- Job: the foremost cross frame in the fuselage of a 29 kg survey drone. It keeps the hull's shape and holds two things behind it.
- Datum: centreline x = 0, outside of the belly z = 0.
- Hull inside: a rounded box 187 mm wide, from z 3.3 to z 214.7, with corners of about R51 below and R70 above.
- Rear face, top: the foot of the foreplane's cradle, 100 mm wide, z 170 to 196. The cradle has its own rib to the hull for most of its lift.
- Rear face, below: two legs of a battery box, 10 mm wide at x ±34, from the belly to z 135. They hold 1.12 kg of batteries, which a 12.7 g launch pulls aft, away from the frame.
- A 3 mm air hose passes at x -66, z 140.
- Dry bay; 30 a year.

The frame has to hold a thin hull to shape and give two neighbours a flat face to bond to. The loads are small: 1.12 kg x 124 m/s² = 139 N pulls on about 2,600 mm² of glue under the battery box's legs, or 0.05 N/mm². Plywood 3 mm thick is enough, and laser cutting needs no tool at 30 a year.

The outline follows the smaller of the hull's sections at the frame's two faces, less a 0.1 mm glue line, because the nose is still widening here.

A window 44 mm wide, from z 30 to 150, saves mass where nothing is attached. Its sides stop 7 mm short of the battery box's legs, and its top 20 mm under the cradle's foot. Its R20 corners avoid sharp notches in the wood. Two 14 mm holes at x ±66, z 140 make the frame symmetrical; the starboard one passes the air hose.

CAD program (build123d, mm):

```python
"""Nose frame, laid flat: x as in the brief, y is the brief's z (up), and z runs forward from the middle of the plywood."""

import math
from build123d import *

CUT = Mode.SUBTRACT
BOND = 0.1  # glue line
THIN = 3
BODY = [(0, 3, 83, 89, 2.5, 2.5), (3, 12, 74, 98, 10, 10), (12, 24, 63, 110, 20, 20), (35, 40, 48, 130, 31, 35), (80, 62, 28, 160, 43, 53),
        (140, 81, 11, 190, 50, 66), (210, 94, 2, 214, 53, 72), (300, 101, 0, 227, 54, 67), (380, 101, 0, 229, 54, 60), (450, 101, 0, 229, 54, 58),
        (870, 101, 0, 229, 54, 58), (940, 101, 0, 230, 54, 46), (1000, 101, 0, 237, 54, 20), (1070, 101, 0, 258, 54, 7), (1140, 101, 0, 275, 54, 5),
        (1215, 101, 0, 282, 54, 5), (1330, 101, 0, 275, 54, 5), (1450, 101, 0, 259, 54, 5), (1500, 101, 0, 257, 54, 8), (1580, 101, 0, 266, 54, 45),
        (1665, 101, 0, 274, 54, 66), (1700, 101, 0, 274, 54, 66)]
DRAFT = 2  # back and belly fall away from the seam
SHELL = 1.7
NOSE_FRAME = 222
WAY_D = 14


def polar(radius, degrees):
    return radius * math.cos(math.radians(degrees)), radius * math.sin(math.radians(degrees))


def between(rows, at):
    """The row at that station, on curves that pass through the given rows and never overshoot them."""
    rates = [[(v - u) / (b[0] - a[0]) for u, v in zip(a, b)] for a, b in zip(rows, rows[1:])]
    slopes = [rates[0], *([2 * p * q / (p + q) if p * q > 0 else 0 for p, q in zip(a, b)] for a, b in zip(rates, rates[1:])), rates[-1]]
    k = max([0] + [i for i in range(len(rows) - 1) if rows[i][0] <= at])
    h = rows[k + 1][0] - rows[k][0]
    t = (at - rows[k][0]) / h
    return [(1 + 2 * t) * (1 - t) ** 2 * a + t * (1 - t) ** 2 * h * p + t * t * (3 - 2 * t) * b + t * t * (t - 1) * h * q
            for a, b, p, q in zip(rows[k], rows[k + 1], slopes[k], slopes[k + 1])]


def window(xs, ys, radius=0, mode=CUT):
    """A rectangle of a sketch between those limits."""
    with Locations((sum(xs) / 2, sum(ys) / 2)):
        sizes = abs(xs[1] - xs[0]), abs(ys[1] - ys[0])
        RectangleRounded(*sizes, radius, mode=mode) if radius else Rectangle(*sizes, mode=mode)


def holes(d, *centres):
    with Locations(*centres):
        Circle(d / 2, mode=CUT)


def pair(x, y):
    return (x, y), (-x, y)


def station(rows, y, wall=0):
    """The row at y, that far inside the skin."""
    _, half, low, high, lower, upper = between(rows, y)
    ahead, behind = between(rows, y - 0.5), between(rows, y + 0.5)
    side, belly, back = (wall * math.hypot(1, behind[k] - ahead[k]) for k in (1, 2, 3))
    return y, half - side, low + belly, high - back, max(lower - side, 1), max(upper - side, 1)


def corner_point(row, up, degrees):
    """A point on the upper (up = 1) or lower (-1) port corner, that many degrees round from plumb."""
    y, half, low, high, lower, upper = row
    radius, draft = upper if up > 0 else lower, math.radians(DRAFT)
    rise, out = polar(radius, degrees)
    return Vector(half - radius + out, y, (high if up > 0 else low) + up * (rise - radius / math.cos(draft) - (half - radius) * math.tan(draft)))


def section_of(row, past=0, whole=False):
    """The port half of a section, carried past the seam; or the whole section."""
    fall = past * math.tan(math.radians(DRAFT))
    keel, ridge = Vector(-past, row[0], row[2] - fall), Vector(-past, row[0], row[3] + fall)
    lower, upper = [corner_point(row, -1, a) for a in (DRAFT, 45, 90)], [corner_point(row, 1, a) for a in (90, 45, DRAFT)]
    port = [Edge.make_line(keel, lower[0]), Edge.make_three_point_arc(*lower), Edge.make_line(lower[2], upper[0]), Edge.make_three_point_arc(*upper), Edge.make_line(upper[2], ridge)]
    return Wire(port + ([edge.mirror(Plane.YZ) for edge in port[::-1]] if whole else [Edge.make_line(ridge, keel)]))


def frame_outline(y, thickness, rows=BODY, wall=SHELL + BOND):
    """What fits inside the skin at both faces of a frame, laid in XY."""
    front, rear = station(rows, y, wall), station(rows, y + thickness, wall)
    least = [0, *(pick(a, b) for pick, a, b in zip((min, max, min, max, max), front[1:], rear[1:]))]
    return Plane.XZ.to_local_coords(Face(section_of(least, whole=True)))


with BuildPart() as frame:
    with BuildSketch():
        add(frame_outline(NOSE_FRAME, THIN))
        window((-22, 22), (30, 150), 20)
        holes(WAY_D, *pair(66, 140))
    extrude(amount=THIN / 2, both=True)

result = frame.part
```
